A robot's battery lies under a hatch in its hull top, and the hatch needs a cover that keeps out hose spray. It comes off only when the pack is changed.

From the hatch's centre, with x along the hull: the opening is 362 × 292 mm in a 12 mm aluminium plate. At y = ±190 stand two cameras, 100 mm long and 42 wide. Four deck posts of 50 mm diameter stand at x = ±225, y = ±172. The deck is 77 mm above the plate.

A strip of 3 mm closed-cell foam goes under the cover, to be squeezed to 2 mm and no further; 10 mm washers at the fixings see to that. The battery has its own hold-downs, so the cover carries no load. Ten a year, used wet and hot.

Since nothing rests on it, the cover can be a flat plate: 4 mm 6061-T6, laser-cut, with no bends or machining.

Its outline, 410 × 400 mm overall, is drawn by what stands round the hatch. Two notches, 116 mm long, pass the cameras with 8 mm at their ends and 3 mm alongside. They still leave 20 mm of foam beside the opening. The corners are drawn in to pass the deck posts by about 10 mm.

Foam seals only where it is pressed, so fourteen M5 screws go round the edge. They are 110 mm apart at the ends and 80 along the sides, except at the cameras, where the gap is 160. Each hole lies at the middle of its 10 mm washer, outside the opening.

The part in CadQuery (millimetres):

```python
"""Battery lid."""

import math
import cadquery as cq

LID = (410, 400)
LID_T = 4
LID_NOTCH = (58, 166)
LID_SCREWS = [(x, y) for x in (-160, -80, 80, 160) for y in (-188, 188)] + [(x, y) for x in (-194, 194) for y in (-110, 0, 110)]
CLEARANCE = 5.5  # ISO 273 medium hole for M5

# One quarter of the outline as (x, y, corner radius)
x, y = LID[0] / 2, LID[1] / 2
corners = [(*LID_NOTCH, 6), (LID_NOTCH[0], y, 6), (x - 20, y, 12), (x - 10, y - 60, 20), (x, y - 70, 10)]

half = [(x, -y) for x, y, _ in corners] + [(x, y) for x, y, _ in reversed(corners)]
outline = half + [(-x, y) for x, y in reversed(half)]

lid = cq.Workplane("XY").polyline(outline).close().extrude(LID_T)

# Each radius rounds the same corner in all four quarters
for x, y, r in corners:
    lid = (
        lid.edges("|Z")
        .filter(lambda e: math.hypot(abs(e.Center().x) - x, abs(e.Center().y) - y) < 0.01)
        .fillet(r)
    )

lid = (
    lid.faces(">Z")
    .workplane(origin=(0, 0, LID_T))
    .pushPoints(LID_SCREWS)
    .hole(CLEARANCE)
)

result = lid
```
